Job: join three air cylinders to the magnet poles below them, guide the magnets' flat tongues, and let in the release air. Datum: underside, row centre; axes at x = 0, ±40.5.

- Barrels stand at z = 18.6: bore 28, O-ring 27.5 × 1 in a recess 29.5 × 1.2. M4 screws on a 29 mm square reach 5.6 mm down.
- Steel poles, 27.7 round and parted by an 11.2 mm gap that runs along x, rise to z = 11.4. Their 32.6 mm flange lies at z = −0.1, under an O-ring 28.5 × 1.5.
- Tongues, 10.4 thick in y and 24.1 wide, travel 25 mm; the lowest tip position is z = −7.8, or −8.3 with the pads pressed flat. Piston heads stop at z = 21.9 on two 6 × 2 pads, y = ±10.
- Base below: M3 screws at x = ±24.3, ±56.7, y = ±9.6; a 3 mm dowel hole at x = 16.2 and a dowel slot at x = −16.2, both at y = 9.6.
- Customer: M5 in face y = −20 at x = ±20, z = 7.6; M6 in face x = −60.5 at y = ±15, z = 4.5; G1/8 in face x = 60.5 at y = 0, z = 9.5.

6 bar and 730 N of pull; 600 a year.

Magnets slide through this block, so it is non-magnetic: 6061, milled in five set-ups and anodised.

From below, three 28 mm chambers clear the poles by 0.15 mm all round and stop at z = 14.7. The metal above becomes the guide, a slot 10.5 mm wide and 6.7 mm long. It leaves 0.05 mm each side of the tongue and keeps it from turning.

Spigots of 27.92 mm, 2.8 high, centre the barrels and squeeze their O-rings. Pad recesses are 1.5 deep, so the pads stand 0.5 proud and stop the head at 21.9. The lower O-ring has a recess 31.5 × 1.1, which with the 0.1 below gives 20% squeeze.

The port breaks through a 6 mm wall into the first chamber. An 8 mm drilling, 89 deep, carries on to the third. Two dowels locate the base.

The M6 threads at y = ±15 run into the 4.3 mm corner chamfers. The bracket fixes them there, so I accept the shorter closed thread.

CAD program (CadQuery, mm):

```python
"""Lower block. Houses the pole shoes, guides the tongues and carries the release port. z = 0 is its underside."""

import math
import cadquery as cq

PITCH, WIDTH, CORNER = 40.5, 40, 4.3
LENGTH = 2 * PITCH + WIDTH
UNITS = [(PITCH, 0), (0, 0), (-PITCH, 0)]
RING_H = 10.7
FLANGE_H = 7
LIP_H = 3.1
WAIST_H = 6
BLOCK_H = 18.6
BASE_H = LIP_H + WAIST_H
Z_BASE = RING_H + FLANGE_H
Z_BLOCK = Z_BASE + BASE_H
EDGE, SEAM = 0.2, 0.3  # chamfers round the top, and round the underside at the seam with the base
M3, M4, M5, M6 = (3, 0.5, 2.5), (4, 0.7, 3.3), (5, 0.8, 4.2), (6, 1, 5)
G18 = (9.728, 0.907, 8.8)  # G1/8, ISO 228-1
DRILL_POINT, LEAD_IN = 140, 0.3
SIDE_MOUNT_X = 20
SIDE_MOUNT_Z = 34.4
END_MOUNT_Z = 31.3
END_MOUNT_Y_LOW = 15
M5_DEPTH, M5_DRILLED, M6_DEPTH, M6_DRILLED = 8.6, 9.8, 9.5, 11  # to the tap's tip, which leaves 7 and 7.5 of full thread
RELEASE_PORT_Z = 36.3
PORT_DEPTH, PORT_DRILLED = 10, 12  # to the tap's tip; the port takes a push-in fitting with a stud to ISO 16030, 6.5 long at most
GALLERY_D = 8  # air gallery, as wide as a drill of this reach must be
RELEASE_GALLERY = 89
TIE_SQUARE = 29
TIE_DEPTH = 7
TIE_DRILLED = 9
BASE_SCREW_X = 16.2
BASE_SCREW_Y = 9.6
BASE_SCREW_DEPTH, BASE_SCREW_DRILLED = 7, 8.5
DOWEL_D = 3
DOWEL_DEPTH = 4
DOWEL_FIT = 0.03
DOWEL_DRILL = 2.8
DOWEL_DRILLED = 5.5
BORE = 28
SPIGOT_D, SPIGOT_H = 27.92, 2.8
BASE_SEAL = (28.5, 1.5)
BASE_RECESS_D, BASE_RECESS_H = BASE_SEAL[0] + 2 * BASE_SEAL[1], 1.1  # in the block, over the pole shoe's flange: 20% squeeze
CHAMBER_H = 14.7
GUIDE_D, GUIDE_W, GUIDE_R = 25.8, 10.5, 1.6  # slot that guides the tongue and keeps it from turning
PAD_D, PAD_H, PAD_PROUD, PAD_Y = 6, 2, 0.5, 10
GLUE = 0.1  # play of a bonded seat


def square(side):
    return [(x * side / 2, y * side / 2) for x, y in ((1, 1), (-1, 1), (-1, -1), (1, -1))]


def on_units(points, units=UNITS):
    return [(ux + x, uy + y) for ux, uy in units for x, y in points]


TIES = on_units(square(TIE_SQUARE))
BASE_SCREWS = on_units([(x * BASE_SCREW_X, y * BASE_SCREW_Y) for x, y in square(2)], UNITS[::2])
DOWELS = [(BASE_SCREW_X, BASE_SCREW_Y), (-BASE_SCREW_X, BASE_SCREW_Y)]
PADS = on_units([(0, PAD_Y), (0, -PAD_Y)])


def side_mounts(z):
    return [cq.Plane((x, -WIDTH / 2, z), normal=(0, -1, 0)) for x in (-SIDE_MOUNT_X, SIDE_MOUNT_X)]


def end_mounts(y, z):
    return [cq.Plane((-LENGTH / 2, side * y, z), normal=(-1, 0, 0)) for side in (-1, 1)]


def port_face(z):
    return cq.Plane((LENGTH / 2, 0, z), normal=(1, 0, 0))


def at_top(points, z):
    """Planes that look up, for holes in a top face."""
    return [cq.Plane((x, y, z), normal=(0, 0, 1)) for x, y in points]


def at_under(points, z):
    """Planes that look down, for holes in an underside."""
    return [cq.Plane((x, y, z), normal=(0, 0, -1)) for x, y in points]


def point_height(d):
    return d / 2 / math.tan(math.radians(DRILL_POINT / 2))


def drilled(d, depth, thread=0, thread_depth=0, mouth=0, flat=False):
    """A hole that ends in the drill's point, or flat; it may be tapped, and chamfered at its mouth."""
    r = (thread or d) / 2
    outline = [(0, 0), (r + mouth, 0)] + [(r, -mouth)] * bool(mouth)
    if thread:
        outline += [(r, -thread_depth), (d / 2, -thread_depth)]
    outline += [(d / 2, -depth), (0, -depth - (0 if flat else point_height(d)))]
    return cq.Workplane("XZ").polyline(outline).close().revolve(360, (0, 0), (0, 1)).val()


def tapped(thread, depth, drill_depth):
    return drilled(thread[2], drill_depth, thread[0], depth, LEAD_IN)


def drill(body, planes, *holes):
    for plane in planes:
        for hole in holes:
            body = body.cut(cq.Workplane(obj=hole.moved(plane.location)))
    return body


def flatted(d, y_size, radius, height):
    """A cylinder with two flats and rounded corners."""
    r, y = d / 2, y_size / 2
    x = math.sqrt(r**2 - y**2)
    return (
        cq.Workplane("XY")
        .moveTo(-x, -y)
        .lineTo(x, -y)
        .threePointArc((r, 0), (x, y))
        .lineTo(-x, y)
        .threePointArc((-r, 0), (-x, -y))
        .close()
        .extrude(height)
        .edges("|Z")
        .fillet(radius)
    )


top = BLOCK_H + SPIGOT_H
block = (
    cq.Workplane("XY")
    .box(LENGTH, WIDTH, BLOCK_H, centered=(True, True, False))
    .edges("|Z")
    .chamfer(CORNER)
    .edges("<Z")
    .chamfer(SEAM)
    .edges(">Z")
    .chamfer(EDGE)
)
spigots = cq.Workplane("XY", origin=(0, 0, BLOCK_H)).pushPoints(UNITS).circle(SPIGOT_D / 2).extrude(SPIGOT_H)
block = block.union(spigots)

guide = flatted(GUIDE_D, GUIDE_W, GUIDE_R, top)
for x, y in UNITS:
    block = block.cut(guide.translate((x, y, 0)))
block = block.edges(">Z").chamfer(LEAD_IN)

block = drill(block, at_under(UNITS, 0), drilled(BASE_RECESS_D, BASE_RECESS_H, flat=True))
block = drill(
    block,
    at_under(UNITS, BASE_RECESS_H),
    drilled(BORE, CHAMBER_H - BASE_RECESS_H, mouth=LEAD_IN, flat=True),
)
block = drill(block, at_top(PADS, top), drilled(PAD_D + GLUE, PAD_H - PAD_PROUD, mouth=LEAD_IN, flat=True))
block = drill(block, at_top(TIES, BLOCK_H), tapped(M4, TIE_DEPTH, TIE_DRILLED))
block = drill(block, at_under(BASE_SCREWS, 0), tapped(M3, BASE_SCREW_DEPTH, BASE_SCREW_DRILLED))
block = drill(
    block,
    at_under(DOWELS, 0),
    drilled(DOWEL_D - DOWEL_FIT, DOWEL_DEPTH, mouth=LEAD_IN, flat=True),
    drilled(DOWEL_DRILL, DOWEL_DRILLED),
)
block = drill(block, side_mounts(SIDE_MOUNT_Z - Z_BLOCK), tapped(M5, M5_DEPTH, M5_DRILLED))
block = drill(block, end_mounts(END_MOUNT_Y_LOW, END_MOUNT_Z - Z_BLOCK), tapped(M6, M6_DEPTH, M6_DRILLED))
block = drill(
    block,
    [port_face(RELEASE_PORT_Z - Z_BLOCK)],
    tapped(G18, PORT_DEPTH, PORT_DRILLED),
    drilled(GALLERY_D, RELEASE_GALLERY),
)

result = block
```
